Design the hook of an 11 t swivel lifting hook.

- Datum: shank axis, at the underside of the loop that it hangs in; z up, x toward the tip.
- The shank passes a 30.2 mm bore (z = 0 to 36.5) and a bearing of 30 mm bore (to 54.5). An M30 x 2 nut holds it from 54.5 to 77.1, with a 6 mm cross pin at 68.6. End play is 0.6 mm.
- Load: 108 kN on the axis, 540 at breaking. Slings are up to 50 mm thick and lie no lower than z = -210.
- A latch pivots on an M6 screw at x = 38, z = -27.5, with ears 39 mm apart and a 10 mm wide spring coil inside each. Shut, it points 22.6° outward from straight down. Its nose, 85 mm out, has a 10.5 mm slot. It swings inward 65.8° and must then clear the sling.
- The spring's cross wire bears at x = 23.6, z = -49.9.
- A 4 mm cotter must lock the latch.
- Outdoors; 6,000 a year.

A sling hook of this load and volume is a drop forging: 42CrMo4, turned, threaded and drilled, then hardened to about 41 HRC and powder coated with the shank masked, as powder would jam the thread. The cross pin's hole is drilled through nut and shank together, with the end play set, and the two stay a pair.

The bowl's lowest point lies on the shank's axis, so the hook hangs plumb. The back is 61 mm deep and 53 thick, pear-shaped with the thick side toward the bowl, where bending and curvature add up. A straight bar of this section would see about 315 MPa at 108 kN; the curve raises that to about 400, against a yield of about 1,150. At 540 kN the back yields but holds: it sees 31 kN·m, and the whole section gives way at about 39.

The shank is 29.8 mm. The relief behind its thread leaves 26.8, which gives 954 MPa at 540 kN, against about 1,280.

Recesses on both sides of the throat leave a 17 mm rib, so the open latch sinks in and 60 mm stays clear between it and the tip. The rib grows into the lug for the pivot. A notch of 8 mm radius keeps the spring's wire from sliding down. On the tip, a 9 mm fin guides the latch's slot and has a 4.5 mm hole for the cotter, and a bulb stops the nose.

CAD program (FreeCAD, mm):

```python
"""Hook. The origin is on the shank's axis, 229 mm below the brief's datum: z here is the brief's z + 229."""

import FreeCAD as App
import Part
from FreeCAD import Vector
from math import cos, pi, radians, sin, sqrt, tan

DRAFT = 7
BAIL_Z = 229
BOSS_H = 36.5
SEAT_Z = BAIL_Z + BOSS_H
BEARING_BORE = 30
BEARING_H = 18
NUT_H = 40
SKIRT_GAP, END_PLAY = 0.6, 0.6
THREAD_D = 30
THREAD_CHAMFER = 1.5
PIN_D = 6
PIN_H = 31.5
NUT_Z = SEAT_Z + SKIRT_GAP
RECESS_H = BEARING_H - SKIRT_GAP
NECK = [
    (23.5, 222, -23.5, 222, 47, 0),
    (23, 200, -25.5, 204, 47, 0),
    (16.5, 177, -37, 189, 46, 0.2),
    (4, 157, -56.5, 173, 47, 0.4),
    (-12, 138, -75.5, 152.5, 49.5, 0.65),
    (-24.5, 117, -86.5, 128, 52, 0.75),
]
BOWL_Z, BOWL_DEPTH, BOWL_REACH = 99, 40, (28.5, 48)  # the bowl reaches so far from the axis toward the back and toward the tip
BOWL = [  # angle; thickness; from oval to pear-shaped
    (180, 53, 0.8), (200, 54, 0.9), (220, 55, 1), (240, 55, 1), (260, 52, 0.9), (280, 48, 0.7), (300, 43.5, 0.45), (320, 40.5, 0.35), (340, 38.5, 0.35),
]
BACK, BACK_RADII = (5, 100), (94.5, 100)
TIP = [
    (50.5, 103, 97.5, 86, 36, 0.35),
    (61, 111.5, 98.5, 99, 33, 0.35),
    (72.5, 118, 100, 110.5, 30.5, 0.25),
    (81, 124.5, 102, 121.5, 30, 0.15),
    (82.5, 135, 103.5, 132, 31, 0),
]
BULB, BULB_RADII, BULB_LEAN = (92.5, 0, 133.5), (12.5, 18, 14.5), 10
COLLAR_Z, COLLAR_H, COLLAR_D, COLLAR_FACE_D, COLLAR_ROOT_D = BAIL_Z - END_PLAY, 14, 55, 51, 42
SHANK_D, SHANK_TOP, ROOT_R = BEARING_BORE - 0.2, NUT_Z + NUT_H + 1, 2.5  # the shank guides the bearing's cage
THREAD_Z, RELIEF_W, RELIEF_R = NUT_Z + RECESS_H, 8, 6
PIVOT, LUG_R, LUG_ANGLES, LUG_FLANK, LUG_HOLE = (38, 201.5), 9, (-105, 65), 26, 6.3
RIB_ROOT, RIB_FOOT, RIB_T = [(0, 200), (-42, 132)], (-28, 116), 17
RECESS = [(-12.5, 133.5), (-20, 139), (-17, 152.5), (-4, 168.5), (10, 184.5), (16, 197), (24, 208), (45, 195), (25, 145), (2, 134)]
RECESS_Y, RECESS_FLARE = 30, 8
NOTCH, NOTCH_R = (30.5, 177.5), 8
FIN, FIN_T = [(51, 99), (63.5, 127.5), (84, 142), (94, 128), (80, 96)], 9
COTTER, COTTER_D = (71.5, 125), 4.5  # a 4 mm cotter here locks the latch shut


def at(x, z):
    """A point on the parting plane."""
    return Vector(x, 0, z)


def radius_arc(start, end, radius):
    """An arc on the parting plane that bulges to the left of the way from start to end."""
    chord = end - start
    sagitta = radius - sqrt(radius**2 - (chord.Length / 2) ** 2)
    middle = (start + end) / 2 + chord.normalize().cross(Vector(0, 1, 0)) * sagitta
    return Part.Arc(start, middle, end).toShape()


def hook_section(xi, zi, xo, zo, thickness, pear):
    """A section of the hook; the pear is thickest toward the bowl, where the stress is highest."""
    inner, outer = at(xi, zi), at(xo, zo)
    square, wedge, ridge = 0.06 * pear, 0.37 * pear, 0.02 * pear
    points = []
    for k in range(16):
        t = pi * k / 8
        along = (cos(t) - square * cos(3 * t)) / (1 - square) * (1 - ridge if k % 8 else 1)  # the parting stands a little proud, for draft
        across = (sin(t) + square * sin(3 * t)) * (1 - wedge * cos(t))
        points.append((inner + outer) / 2 + (outer - inner) / 2 * along + Vector(0, thickness / 2 * across, 0))
    curve = Part.BSplineCurve()
    curve.interpolate(Points=points, PeriodicFlag=True, Parameters=[float(k) for k in range(17)])
    return Part.Wire(curve.toShape())


def bowl_section(angle, thickness, pear):
    """Inside, two quarter ellipses meet on the shank's axis, where the sling settles; outside, the bowl is one ellipse."""
    c, s = cos(radians(angle)), sin(radians(angle))
    return (BOWL_REACH[c > 0] * c, BOWL_Z + BOWL_DEPTH * s, BACK[0] + BACK_RADII[0] * c, BACK[1] + BACK_RADII[1] * s, thickness, pear)


def recess_outline(y, flare):
    """The rim of the side recess at y; it opens outward, for draft."""
    corners = [Vector(x, y, z) for x, z in RECESS]
    ways = [(b - a).normalize() for a, b in zip(corners[-1:] + corners, corners[1:] + corners[:1])]
    points = [corner + way.cross(Vector(0, flare, 0)) for corner, way in zip(corners, ways)]
    curve = Part.BSplineCurve()
    curve.interpolate(Points=points, PeriodicFlag=True)
    return Part.Wire(curve.toShape())


def web(outline, thickness, radius):
    """A forged web on the parting plane, with draft and round edges."""
    half = thickness / 2
    inset = outline.makeOffset2D(-half * tan(radians(DRAFT))).Wires[0]
    body = Part.makeLoft(
        [inset.translated(Vector(0, -half, 0)), outline, inset.translated(Vector(0, half, 0))], True, True
    )
    rims = [edge for edge in body.Edges if abs(edge.CenterOfMass.y) > half - 0.01]
    return body.makeFillet(radius, rims)


def blend(body, tool, radius, cut=False):
    """Join the tool to the body, or cut it away, and round the edges where their surfaces meet."""
    old = Part.makeCompound([edge for edge in body.Edges + tool.Edges if not edge.Degenerated])

    def is_new(edge):
        middle = edge.valueAt(edge.getParameterByLength(edge.Length / 2))
        return Part.Vertex(middle).distToShape(old)[0] > 0.01

    combined = body.cut(tool) if cut else body.fuse(tool)
    return combined.makeFillet(radius, [edge for edge in combined.Edges if not edge.Degenerated and is_new(edge)])


def rib_outline():
    """The rib and the latch's lug, with a round corner below the lug."""
    pivot, foot, corner_r = at(*PIVOT), at(*RIB_FOOT), 5
    lug = [
        pivot + at(cos(radians(angle)), sin(radians(angle))) * LUG_R
        for angle in (LUG_ANGLES[0], sum(LUG_ANGLES) / 2, LUG_ANGLES[1])
    ]
    flank = lug[2] + at(-sin(radians(LUG_ANGLES[1])), cos(radians(LUG_ANGLES[1]))) * LUG_FLANK
    # The corner's arc touches the rib's lower edge and the lug
    way = (lug[0] - foot).normalize()
    outward = Vector(0, 1, 0).cross(way)
    offset = corner_r - (pivot - foot).dot(outward)
    start = foot + way * ((pivot - foot).dot(way) - sqrt((LUG_R + corner_r) ** 2 - offset**2))
    center = start + outward * corner_r
    end = pivot + (center - pivot) * (LUG_R / (LUG_R + corner_r))
    sides = Part.makePolygon([lug[2], flank, at(*RIB_ROOT[0]), at(*RIB_ROOT[1]), foot, start])
    return Part.Wire([radius_arc(start, end, corner_r), Part.Arc(end, lug[1], lug[2]).toShape(), *sides.Edges])


def fin_outline():
    """The fin, with a round corner toward the throat."""
    corners, corner_r = [at(x, z) for x, z in FIN], 40
    before = (corners[0] - corners[1]).normalize()
    after = (corners[2] - corners[1]).normalize()
    reach = corner_r / tan(before.getAngle(after) / 2)
    start, end = corners[1] + before * reach, corners[1] + after * reach
    sides = Part.makePolygon([end, *corners[2:], corners[0], start])
    return Part.Wire([radius_arc(start, end, corner_r), *sides.Edges])


def hook_body():
    """The hook below its shank, as forged."""
    face_edge, root_edge = at(-COLLAR_FACE_D / 2, COLLAR_Z), at(-COLLAR_ROOT_D / 2, COLLAR_Z - COLLAR_H)
    rim = Part.Arc(face_edge, at(-COLLAR_D / 2, COLLAR_Z - COLLAR_H / 3), root_edge).toShape()
    sides = Part.makePolygon([root_edge, at(0, COLLAR_Z - COLLAR_H), at(0, COLLAR_Z), face_edge])
    collar = Part.Face(Part.Wire([rim, *sides.Edges])).revolve(Vector(0, 0, 0), Vector(0, 0, 1), 360)

    half = RIB_T / 2
    notch_mouth_r = NOTCH_R + half * tan(radians(DRAFT))
    x, z = NOTCH
    notch = Part.makeCone(notch_mouth_r, NOTCH_R, half, Vector(x, -half, z), Vector(0, 1, 0)).fuse(
        Part.makeCone(NOTCH_R, notch_mouth_r, half, Vector(x, 0, z), Vector(0, 1, 0))
    )

    stretch = App.Matrix()
    stretch.scale(*BULB_RADII)
    ellipsoid = Part.makeSphere(1).transformGeometry(stretch)
    bulb = ellipsoid.rotated(Vector(0, 0, 0), Vector(0, 1, 0), BULB_LEAN).translated(Vector(*BULB))

    stations = [*NECK, *(bowl_section(*row) for row in BOWL), *TIP]
    hook = Part.makeLoft([hook_section(*station) for station in stations], True, False, False, 8)
    hook = blend(hook, collar, 6)
    hook = blend(hook, bulb, 15)
    # The side recesses take the flanges of the open latch, which straddles the rib
    recess = Part.makeLoft(
        [recess_outline(-RECESS_Y, RECESS_FLARE), recess_outline(0, 0), recess_outline(RECESS_Y, RECESS_FLARE)],
        True, False, False, 8,
    )
    hook = blend(hook, recess, 3, cut=True)
    hook = blend(hook, web(rib_outline(), RIB_T, 5), 5)
    # The notch keeps the spring from sliding down the throat
    hook = blend(hook, notch, 2, cut=True)
    # The fin guides the latch's fork
    return blend(hook, web(fin_outline(), FIN_T, 3), 2)


shank, r = SHANK_D / 2, THREAD_D / 2
root_start, root_end = at(shank + ROOT_R, COLLAR_Z), at(shank, COLLAR_Z + ROOT_R)
relief_start, relief_end = at(shank, THREAD_Z - RELIEF_W), at(r, THREAD_Z)
thread_and_axis = Part.makePolygon([
    relief_end,
    at(r, SHANK_TOP - THREAD_CHAMFER),
    at(r - THREAD_CHAMFER, SHANK_TOP),
    at(0, SHANK_TOP),
    at(0, COLLAR_Z),
    root_start,
])
profile = Part.Wire([
    radius_arc(root_start, root_end, ROOT_R),
    Part.makeLine(root_end, relief_start),
    radius_arc(relief_start, relief_end, RELIEF_R),
    *thread_and_axis.Edges,
])
stem = Part.Face(profile).revolve(Vector(0, 0, 0), Vector(0, 0, 1), 360)
hook = hook_body().fuse(stem)
reach = THREAD_D / 2 + 1
for x, z, d in ((*PIVOT, LUG_HOLE), (*COTTER, COTTER_D), (0, NUT_Z + PIN_H, PIN_D)):
    hook = hook.cut(Part.makeCylinder(d / 2, 2 * reach, Vector(x, -reach, z), Vector(0, 1, 0)))

result = hook
Part.show(result)
```
